- Purpose: keeps the cables away from the spinning rotor in a hollow robot joint drive, and shows an encoder where the output stands.
- Datum: the output face, minus toward the motor.
- Output bush: bore 15.06, from −2.4 to +2. The tube turns with it and mustn't stand out beyond it.
- Rotor shaft round the tube: bore 17, up to 5,500 rpm.
- Encoder magnet: bore 15.06, from −54.5 to −53, carried by the tube.
- Circuit board: front face at −56.5. The tube must stay clear of it.
- Cables: at worst two of 5 mm side by side. They twist by up to 150 degrees, and no edge may cut them.
- 120,000 a year.

The cables want the widest bore, and the rotor shaft needs air round the tube. So the wall has to be thin. I take drawn stainless tube, 15 mm outside with a 0.5 mm wall. The bore is 14 mm, which takes two 5 mm cables side by side, and 1 mm stays free to the shaft all round.

Type 304 is only weakly magnetic even when drawn, so it hardly disturbs the encoder magnet that sits on it. It also stays stiff at that wall over the 50 mm or so that it reaches beyond its bush.

It is a plain tube without steps. Sawing it from stock is all the forming that 120,000 a year need, and tumbling takes off the burrs that would cut a cable.

The tube runs from −55.5 to +1.6, 57.1 mm in all. At the front it ends just inside the bush, and at the back 1 mm before the board. The 0.06 mm in bush and magnet is room for adhesive.

CAD program (build123d, mm):

```python
"""Large wire tube."""

import math
from dataclasses import dataclass
from build123d import *

LEAD_IN = 0.4
BEARINGS = {"6804": (20, 32, 7), "6802": (15, 24, 5), "6800": (10, 19, 5), "3200": (10, 30, 14)}


@dataclass(frozen=True)
class Drive:
    """One size of the hollow rotary drive. Its output face is z = 0 and its motor lies toward -z"""
    name: str
    d: float
    length: float
    nose_d: float  # outer ring of the crossed roller bearing
    nose: float
    hub_d: float  # its inner ring, the output flange
    hub: float
    gear_size: int
    gear_d: float  # pitch circle of the strain wave gear
    gear: float  # output face to the circular spline's back
    spline: float
    motor_d: float
    stack: float
    winding: float
    gap_d: float
    rotor_bore: float
    bearing: str
    shaft_bore: float
    tube_d: float
    screw: int
    screw_length: int
    grip: float  # of a link under the heads of the output screws
    out_count: int
    out_pcd: float
    tie_pcd: float
    plate: float  # thickness of the flange that the tie bolts go into
    board_d: float
    cap_bore: float
    amps: int  # from the bus, at its peak
    motor_torque: float
    rated: float
    peak: float
    speed: float

    shaft_d = property(lambda s: BEARINGS[s.bearing][0])
    pilot = property(lambda s: BEARINGS[s.bearing][1])
    bearing_width = property(lambda s: BEARINGS[s.bearing][2])
    tie_length = property(lambda s: s.length - s.nose + s.plate)
    tie = property(lambda s: s.tie_pcd / 2 * math.sqrt(0.5))
    tie_hole = property(lambda s: s.screw + 0.2)
    spigot_d = property(lambda s: s.gear_d + 4)
    stack_z = property(lambda s: -s.gear - WEB - 1 - s.winding)
    board_z = property(lambda s: s.stack_z - s.stack - s.winding - 1)
    socket_z = property(lambda s: s.board_z - BOARD - 1.5)
    coil_r = property(lambda s: (s.motor_d + s.gap_d) / 4)
    socket_r = property(lambda s: s.board_d / 2 - 8)


LARGE = Drive("Large", d=88, length=66, nose_d=70, nose=8, hub_d=55, hub=12, gear_size=25, gear_d=63, gear=33, spline=11,
              motor_d=70, stack=10, winding=5, gap_d=51, rotor_bore=40, bearing="6804", shaft_bore=17, tube_d=15,
              screw=5, screw_length=12, grip=4, out_count=6, out_pcd=44, tie_pcd=80, plate=7, board_d=72, cap_bore=24,
              amps=12, motor_torque=0.75, rated=56, peak=150, speed=330)
WEB = 1.5
PILOT = 2
BOARD = 1.2
TUBE_WALL = 0.5


def outline(points, radius=0):
    """A polygon that faces +z, with rounded corners if a radius is given."""
    area = sum(a[0] * b[1] - b[0] * a[1] for a, b in zip(points, [*points[1:], points[0]]))
    face = Face(Wire.make_polygon(points if area > 0 else points[::-1]))
    return face.fillet_2d(radius, face.vertices()) if radius else face


def chamfered(profile):
    """A profile's corners (diameter, z); a third number chamfers that corner."""
    points = []
    for before, corner, after in zip(profile[-1:] + profile[:-1], profile, profile[1:] + profile[:1]):
        a, b, c = (Vector(p[0] / 2, p[1]) for p in (before, corner, after))
        points += [b + (p - b).normalized() * corner[2] for p in (a, c)] if len(corner) > 2 else [b]
    return [(2 * p.X, p.Y) for p in points]


def turned(*profile):
    """A piece of revolution about z."""
    with BuildPart() as piece:
        with BuildSketch(Plane.XZ):
            add(outline([(d / 2, z) for d, z in chamfered(profile)]))
        revolve(axis=Axis.Z)
    return piece.part


def ring(bore, d, z0, z1):
    return turned((bore, z0), (d, z0), (d, z1), (bore, z1))


def tube_ends(size):
    return size.board_z + 1, PILOT - LEAD_IN


size = LARGE

result = ring(size.tube_d - 2 * TUBE_WALL, size.tube_d, *tube_ends(size))
```
